A wheel suspension has a coil spring between two flat steel or aluminium faces that stand 81 mm apart at rest. One seat is needed at each end of the spring, 1,200 a year. The spring is 38 mm outside, of 4 mm wire, 94 mm long when free, with 13.3 N/mm; it must press with 280 N at rest and reaches 420 N. Inside it, a rubber buffer 20 mm across and 25 mm high stands on each seat, on an M6 × 18 stud that screws into the face behind. The two buffers must meet after 11 mm of travel. The lower face is only 25 mm wide, and a wheel motor leaves 22 mm beside the stud's axis. Floor dust and damp get in.

The heights come from the gaps. For 280 N the spring must be 73 mm long, so two flanges share the remaining 8 mm: 4 mm each. The buffers and their travel take 61 of the 81 mm, which makes each seat 10 mm high. That leaves 8 mm of stud for the thread behind.

The flange is 39 mm across and carries the whole coil. A 29 mm spigot centres it with 0.5 mm to spare all round, and a 1 mm chamfer leads it in. The bore is 6.6 mm, so the buffer's stud also holds the seat.

At the narrow face about 100 N of spring load overhangs each side by some 3 mm. On 30 × 4 mm of flange that is 4 MPa, so plastic is enough. Acetal doesn't rust, and it keeps the coil from grinding on metal. The round profile is turned from rod and parted off; a mould would hardly repay itself.

CAD program (CadQuery, mm):

```python
"""Spring seat."""

import cadquery as cq

CLEAR = {3: 3.4, 4: 4.5, 5: 5.5, 6: 6.6, 8: 9}  # ISO 273, medium
SPRING_D = 38
SPRING_WIRE = 4
SEAT_D = 39
SEAT_T = 4
SEAT_H = 10

spigot = SPRING_D / 2 - SPRING_WIRE - 0.5
seat = (
    cq.Workplane("XY")
    .circle(SEAT_D / 2)
    .extrude(SEAT_T)
    .union(cq.Workplane("XY").circle(spigot).extrude(SEAT_H).faces(">Z").edges().chamfer(1))
    .cut(cq.Workplane("XY").circle(CLEAR[6] / 2).extrude(SEAT_H))
)

result = seat
```
